This yoke lifts the 92 N rotor of an upright maglev vacuum pump and houses the bearings that catch its shaft. Heights are from its lower face, angles from +x.

- Steel thrust disc: 80 mm across, 0.5 mm below the yoke, 0.65 mm when landed. Its 26 mm hub rises to 4.35 mm.
- Coil: 240 turns, 1.75 A, 50.4 mm inside, 71.6 outside, 17 long. Its leads go out at 135°.
- Two bearings, 20 × 42 × 12 mm, stacked from 4.5 mm up. A retainer on top pinches their outer rings, with four M4 screws on a 60 mm circle.
- Column above: 100 mm bore, end face at 25.5 mm, four M5 threads on a 112 mm circle from 0°.
- Lower yoke: its rim, 82 to 122 mm across, bears on the lower face.
- Lead bundles: up to 6.8 mm thick, near 135° and 312°, 45 to 50 mm from the axis, already in place when the yoke goes up.

The well round it is 126 mm wide, under vacuum with purge nitrogen. We build 400 yearly.

The hardest lift is from the landed gap. There the coil gives 4π×10⁻⁷ × 240 × 1.75 / (2 × 0.00065) = 0.41 T. Over 18.7 cm² of pole facing the disc, that pulls about 120 N against 92.

The body is S235, which carries the flux, turned, milled and ground, then nickel-plated. The coil's slot is 18 mm deep, so the winding sits 1 mm behind the pole face. Between slot and bearing seat 4 mm of steel remains, carrying about 0.7 T.

The 35 mm bore clears the disc's hub by 4.5 mm and leaves a shoulder under the bearing's outer ring. The seat is 23.92 mm deep, so the 24 mm pair stands 0.08 mm proud and the retainer clamps it. A 99.95 mm pilot centres the bearings in the column.

Chases 24 mm wide are open at the rim, so the yoke slides past the wired leads; their upper edges are broken by 1 mm. A third stands at 225°. A groove 4 mm wide and deep takes the coil's leads out, clear of the disc.

The part in CadQuery (millimetres):

```python
"""Upper yoke. Lifts the thrust disc, and houses the lower touchdown bearings."""

from math import cos, radians, sin
import cadquery as cq

PLUG_ANGLE = -135
PROBE_ANGLE = -57
COLUMN_BORE = 100
COLUMN_Z = 90
AXIAL_GAP = 0.5
PILOT_PLAY = 0.05
NIP = 0.08  # outer rings stand proud of their seats, and the retainers clamp them
LOW_BEARING, LOW_BEARING_Z = (20, 42, 12), 69  # a pair
LOW_RETAINER_CIRCLE, LOW_RETAINER_N = 60, 4
DISC_T = 8
DISC_Z = 56
YOKE_D, YOKE_BORE, LOW_YOKE_H = 122, 35, 37
YOKE_HOLES_CIRCLE, YOKE_HOLES_N = 112, 4
SLOT_IN, SLOT_OUT, SLOT_DEPTH, LEAD_W = 50, 72, 18, 4
YOKE_Z = DISC_Z + DISC_T + AXIAL_GAP
YOKE_TOP_Z = LOW_BEARING_Z + 2 * LOW_BEARING[2] - NIP
POWER_ANGLE = PLUG_ANGLE + 270
SIGNAL_ANGLE = PLUG_ANGLE + 90
NOTCH_R = 42.5
CHASE_W, CHASE_CORNER, CHASE_BREAK = 24, 9, 1  # in the yoke's rim, with their floors NOTCH_R from the axis
CHASE_ANGLES = (POWER_ANGLE, PLUG_ANGLE, (SIGNAL_ANGLE + PROBE_ANGLE) / 2)
M4_PITCH = 0.7
M5_CLEAR = 5.5
RETAINER_TAP = 7.2


def tap_drill(m, depth, pitch):
    """Diameter and depth of the core hole under a blind thread."""
    return round(m - pitch + 0.01, 1), depth + 2 * pitch


def polar(r, angle, z):
    return r * cos(radians(angle)), r * sin(radians(angle)), z


def chase(angle, z, flare, depth, taper):
    """Cutter for an open chase that lets the yoke slide past the leads, from the outer face, at z, down."""
    outline = (
        cq.Sketch()
        .push([(NOTCH_R + CHASE_W, 0)])
        .rect(2 * (CHASE_W + flare), CHASE_W + 2 * flare)
        .reset()
        .vertices()
        .fillet(CHASE_CORNER + flare)
    )
    plane = cq.Plane(origin=(0, 0, z), xDir=polar(1, angle, 0), normal=(0, 0, -1))
    return cq.Workplane(plane).placeSketch(outline).extrude(depth, taper=taper)


height = YOKE_TOP_Z - YOKE_Z
top = cq.Workplane("XY", origin=(0, 0, height))

# flange, pilot and bearing seat
yoke = (
    cq.Workplane("XY")
    .circle(YOKE_D / 2)
    .extrude(COLUMN_Z - YOKE_Z)
    .edges("%CIRCLE")
    .chamfer(0.5)
    .faces(">Z")
    .workplane(origin=(0, 0, 0))
    .circle((COLUMN_BORE - PILOT_PLAY) / 2)
    .extrude(YOKE_TOP_Z - COLUMN_Z)
    .faces(">Z")
    .edges()
    .chamfer(0.3)
    .copyWorkplane(top)
    .cboreHole(YOKE_BORE, LOW_BEARING[1], YOKE_TOP_Z - LOW_BEARING_Z)
    .faces(">Z")
    .edges(cq.selectors.RadiusNthSelector(0))
    .chamfer(0.5)
)

slot = cq.Workplane("XY").circle(SLOT_OUT / 2).circle(SLOT_IN / 2).extrude(SLOT_DEPTH)
yoke = yoke.cut(slot)

# screw holes
yoke = (
    yoke.copyWorkplane(top)
    .polarArray(YOKE_HOLES_CIRCLE / 2, 0, 360, YOKE_HOLES_N)
    .hole(M5_CLEAR)
)

# chases, with their edges broken on the outer face
for angle in CHASE_ANGLES:
    yoke = yoke.cut(chase(angle, height, 0, LOW_YOKE_H, 0))
    yoke = yoke.cut(chase(angle, height, CHASE_BREAK, CHASE_BREAK, 45))

# blind threads for the bearing retainer
for diameter, depth in ((4, RETAINER_TAP), tap_drill(4, RETAINER_TAP, M4_PITCH)):
    yoke = (
        yoke.copyWorkplane(top)
        .polarArray(LOW_RETAINER_CIRCLE / 2, 0, 360, LOW_RETAINER_N)
        .hole(diameter, depth)
    )

# the coil's leads are potted in here, clear of the disc
leads = (
    cq.Workplane("XY")
    .transformed(rotate=(0, 0, POWER_ANGLE))
    .center(NOTCH_R, 0)
    .rect(2 * (NOTCH_R + LEAD_W) - SLOT_OUT, LEAD_W)
    .extrude(LEAD_W)
)
result = yoke.cut(leads)
```
